The towing handle of a floor cleaning robot has a pivot block at one end and a bar clamp at the other. This part joins them. Datum: the pivot block's end face, which lies 18 mm from the pivot.

- The clamp's end face is 184 mm away, facing the first.
- Each block has a tenon 68.6 x 13.6 mm, 22 long, pointing at the other. Two M5 threads cross its thickness, 22 mm either side of the middle and 11 mm from the face.
- The pivot block is already in the robot when the handle is fitted, and can be reached only from above. Screws at the clamp should be out of sight from above.
- Pull: 200 N at the bar, 220 mm from the pivot, square to the handle's flat side.
- Folded, it lies in an 85 mm wide slot, its axis 18 mm above the slot's floor.
- Handled daily; 300 a year.

Both tenons call for a hollow section, and rectangular tube provides it: 75 x 20 mm with 3 mm walls, 69 x 14 inside. That leaves 0.2 mm round each tenon. The piece is sawn to 184 mm, so that both blocks butt on its ends, and drilled in a jig.

The worst section is at the pivot's screw holes, 191 mm from the pull: 200 N makes 38 N m there. With two 5.5 mm holes in one wall, the tube sees about 13 MPa even without the tenon's help, far below what 6061-T6 bears.

The holes pass one wall only. At the pivot they are on top, where a key reaches them with the handle folded. At the clamp they are underneath, out of sight. Folded, the tube lies 8 mm above the slot's floor, which leaves room for those screw heads. Clear anodising keeps hands clean and the surface hard.

The part in CadQuery (millimetres):

```python
"""Handle stem."""

import cadquery as cq

SIDES = (1, -1)  # left, right
CLEAR = {3: 3.4, 4: 4.5, 5: 5.5, 6: 6.6}


def both(*points):
    """Each point on the left and on the right."""
    return [(s * x, *rest) for x, *rest in points for s in SIDES]


HANDLE_Y = 128
BAR_Y = -92
STEM, STEM_WALL, TENON = (75, 20, 4), 3, 22
KNUCKLE_NOSE = 18
TENON_SCREWS = both((22, TENON / 2))


def pad(w, h, r, length):
    """A bar with round corners, standing on the XY plane."""
    return cq.Workplane("XY").rect(w, h).extrude(length).edges("|Z").fillet(r)


STEM_L = HANDLE_Y - BAR_Y - 2 * KNUCKLE_NOSE
STEM_SCREWS = [(x, z) for x, v in TENON_SCREWS for z in (v, STEM_L - v)]

w, h, r = STEM
low_screws = (
    cq.Workplane("XZ")
    .pushPoints([p for p in STEM_SCREWS if p[1] < TENON])
    .circle(CLEAR[5] / 2)
    .extrude(-h)
)
high_screws = (
    cq.Workplane("XZ")
    .pushPoints([p for p in STEM_SCREWS if p[1] > TENON])
    .circle(CLEAR[5] / 2)
    .extrude(h)
)
stem = (
    pad(w, h, r, STEM_L)
    .cut(pad(w - 2 * STEM_WALL, h - 2 * STEM_WALL, r - STEM_WALL, STEM_L))
    .cut(low_screws)
    .cut(high_screws)
)

result = stem
```
